In the sun a tailplane's plastic skins grow more than the aluminium spar inside them. So the tip rib, which is fixed to the skins, must slide along the spar and still be held by it up, down, fore and aft.

- Rib: 3 mm plywood with a 16.2 mm hole. Datum: its inboard face.
- Spar: tube, 16 mm outside and 14 mm inside, in line with the hole, ending 3 mm inboard of the datum.
- Movement: 2 mm either way between −20 and 70 °C.
- Load across the spar: 25 N.
- Outboard of the rib lies a flat closing plate, so nothing may stand out on that side.
- No grease, and no access once closed.
- Two per aircraft, 120 a year.

A stepped plug answers this: a head fixed in the rib, and a shank free in the tube. I print it in PA12, which slides dry on aluminium.

The head is 16 mm across and 3 mm thick, so it fills the rib's hole and ends flush under the closing plate. Glue holds it there.

The shank is 13.6 mm across, which leaves 0.4 mm in the 14 mm bore, so it does not bind if rib and tube are slightly out of line. It is 25 mm long. Across the 3 mm gap that leaves 22 mm in the tube, and still 20 mm when the skins are hottest. In the cold the gap shrinks to 1 mm and stays open.

A 1 mm chamfer leads the shank in during assembly. With only 25 N to carry it can be hollow, with a 2.5 mm wall.

CAD program (build123d, mm):

```python
"""Tail spigot."""

from build123d import *

THIN_PLY = 3
LOW = (Align.CENTER, Align.CENTER, Align.MIN)
HIGH = (Align.CENTER, Align.CENTER, Align.MAX)
TAIL_SPAR = (16, 1)
TIP_SPIGOT = 25
spar = TAIL_SPAR

bore = spar[0] / 2 - spar[1] - 0.2
with BuildPart() as spigot:
    Cylinder(spar[0] / 2, THIN_PLY, align=LOW)
    Cylinder(bore, TIP_SPIGOT, align=HIGH)
    chamfer(spigot.edges().sort_by(Axis.Z)[0], 1)
    Cylinder(bore - 2.5, TIP_SPIGOT, align=HIGH, mode=Mode.SUBTRACT)

result = spigot.part
```
